An air pump fires gel beads from a toy. A gear draws its piston back against a spring and lets it go, 3.3 times a second.

Distances run back from the cylinder's closed end, and sideways from its axis.

- Cylinder: 14 mm bore, widening to 14.4 at its mouth, 21.2 mm back.
- Spring: 6.8 mm outside, rear end at 55.3. It must be 53.3 mm long at rest, for 6 N, and gives 9 N when drawn.
- Driver: four teeth of a 12-tooth, module 1 gear, shift +0.3, axis 35 back and 12.9 to one side. It draws about 17 mm.
- Opposite the gear, a rail has a groove 2.2 mm high, its floor 8.5 mm from the axis, starting at 23.2.
- A fixed rib stands at 53.4.
- Water from the beads gets in.

Yearly need: 100,000.

Wet sliding rules out a plastic that swells, so the piston is moulded in acetal. It is 34.5 mm long; drawn 17 mm, it stops 1.9 mm short of the rear rib.

The spring sits in a pocket whose floor is 2 mm behind the face. Most of it works inside the piston, which keeps the pump short.

A 13.7 mm head carries an 11.5 × 1.5 O-ring in a groove with a 10.9 mm root. That is 1.55 mm deep in the 14 mm bore, so the cord is not squeezed. The ring drags little, and air pressure seats it when the piston fires.

Four rack teeth begin just behind the cylinder's mouth. Under 9 N the gear also pushes sideways with 9 × tan 20° = 3.3 N. A wing, 2 mm thick, carries that into the rail's groove and stops the piston from turning. The mould parts along the axis, and a slide draws the pocket.

The part in build123d (millimetres):

```python
"""Piston. The O-ring's cord is not squeezed in its groove; the ring, 14.5 across when free, bears lightly on the cylinder, and the air's pressure seats it.

The cylinder's closed end is at y = -49.5 and its axis at x = 0, z = 22; +y runs back, and the gear is on the +x side.
"""

import math
from build123d import *

DRAFT = 1.0
BORE_Z = 22
CYLINDER_D = 14
CYLINDER_Y = (-49.5, -28.3)
SEAL_CORD = 1.5
SEAL_ROOT = 10.9
RACK_X = 6.6
RACK_TEETH = 4
SECTOR_Y = -14.5
PISTON_END = -15
PISTON_WING = 8.4
SPRING_D = 6.8
SPRING_Y = (CYLINDER_Y[0] + 2, 5.8)
TOP = Plane.XY
FRONT = Plane.XZ


def rect(x0, y0, x1, y1, radius=0):
    return [(x0, y0, radius), (x1, y0, radius), (x1, y1, radius), (x0, y1, radius)]


def lean(height, draft=DRAFT):
    return abs(height) * math.tan(math.radians(draft))


def trace(corners, z, inset):
    """For each corner (x, y[, radius]) of an outline drawn in by inset: where its arc starts, its middle, its end, its centre and its angle."""
    points = [Vector(c[0], c[1], z) for c in corners]
    hand = math.copysign(1, sum(a.cross(b).Z for a, b in zip(points, points[1:] + points[:1])))
    out = []
    for k, corner in enumerate(corners):
        u, v = (points[k] - points[k - 1]).normalized(), (points[(k + 1) % len(points)] - points[k]).normalized()
        turn = math.atan2(u.cross(v).Z, u.dot(v))
        way = math.copysign(1, turn)
        left = Vector(-u.Y - v.Y, u.X + v.X) / (1 + u.dot(v))
        tip = points[k] + left * (hand * inset)
        radius = max(corner[2] - inset * hand * way, 0) if len(corner) > 2 and corner[2] else 0
        run, centre = radius * math.tan(abs(turn) / 2), tip + left * (way * radius)
        out.append((tip - u * run, centre + (tip - centre).normalized() * radius if radius else None, tip + v * run, centre, math.degrees(turn)))
    return out


def outline(corners, z=0, inset=0):
    arcs, edges = trace(corners, z, inset), []
    for (start, middle, end, _, _), after in zip(arcs, arcs[1:] + arcs[:1]):
        edges += [Edge.make_three_point_arc(start, middle, end)] if middle else []
        edges += [Edge.make_line(end, after[0])] if (after[0] - end).length > 1e-5 else []
    return Wire(edges)


def pad(corners, z0, z1, on=TOP, inset=0, draft=DRAFT, edge=0):
    """The outline extruded from z0, where it is widest, to z1 with draft; edge rounds the far rim."""
    far = inset + lean(z1 - z0, draft)
    if not draft:
        solid = Solid.extrude(Face(outline(corners, z0, inset)), (0, 0, z1 - z0))
    else:
        low, high = trace(corners, z0, inset), trace(corners, z1, far)
        faces = [Face(outline(corners, z0, inset)), Face(outline(corners, z1, far))]
        for k, (a, b) in enumerate(zip(low, high)):
            if a[1]:
                faces.append(Face.revolve(Edge.make_line(a[0], b[0]), abs(a[4]), Axis(a[3], (0, 0, a[4]))))
            if (a[0] - low[k - 1][2]).length > 1e-5:
                faces.append(Face(Wire.make_polygon([low[k - 1][2], a[0], b[0], high[k - 1][2]])))
        solid = Solid(Shell(faces)).fix()
    if edge:
        solid = solid.fillet(edge, solid.faces().sort_by(Axis.Z)[-1 if z1 > z0 else 0].edges())
    return solid.transform_shape(on.reverse_transform)


def turned(profile, at=(0, 0), on=TOP):
    """A profile of corners (radius, z[, corner radius]) revolved about the normal through at."""
    section = Face(outline(profile)).transform_shape(FRONT.reverse_transform)
    return Solid.revolve(section, 360, Axis.Z).transform_shape(Plane(on.from_local_coords(at), on.x_dir, on.z_dir).reverse_transform)


def peg(at, d, z0, z1, on=TOP, draft=DRAFT, lead=0, edge=0):
    """A round boss or core pin, d across at z0, with draft towards z1 and a lead-in or a rounded edge there."""
    tip = d / 2 - lean(z1 - z0, draft)
    end = [(tip, z1 - math.copysign(abs(lead), z1 - z0)), (tip - lead, z1)] if lead else [(tip, z1, edge)]
    return turned([(0, z0), (d / 2, z0), *end, (0, z1)], at, on)


def cut(*solids):
    add(list(solids), mode=Mode.SUBTRACT)


BORE = Plane((0, 0, BORE_Z), (1, 0, 0), (0, 1, 0))


def piston_core():
    """The spring's pocket."""
    return peg((0, 0), SPRING_D + 0.4, SPRING_Y[0], 5, BORE, -0.55)


face, wide, slant = CYLINDER_Y[0], CYLINDER_D / 2 - 0.15, math.tan(math.radians(20))
groove = (face + 1.1, face + 1.5 + SEAL_CORD)
flank = lambda y, way, x: (x, y + way * (math.pi / 4 - 0.06 - (x - RACK_X) * slant))
rack = [p for k in range(RACK_TEETH) for y in [SECTOR_Y - 2.6 - (RACK_TEETH - 1 - k) * math.pi] for p in (flank(y, -1, RACK_X - 1.25), flank(y, -1, RACK_X + 1), flank(y, 1, RACK_X + 1), flank(y, 1, RACK_X - 1.25))]
with BuildPart() as piston:
    add(turned([(0, face), (wide - 0.3, face), (wide, face + 0.3), (wide, groove[0]), (SEAL_ROOT / 2, groove[0]), (SEAL_ROOT / 2, groove[1]), (wide, groove[1]), (wide, groove[1] + 1.3), (5.1, groove[1] + 1.9),
                (5.1, PISTON_END), (0, PISTON_END)], on=BORE))
    add(pad([(3, rack[0][1]), *rack, (3, rack[-1][1])], BORE_Z - 2.4, BORE_Z + 2.4, draft=0))
    add(pad(rect(-PISTON_WING, CYLINDER_Y[1] + 2, -4.5, PISTON_END), BORE_Z - 1, BORE_Z + 1, draft=0))
    cut(piston_core())

result = piston.part
```
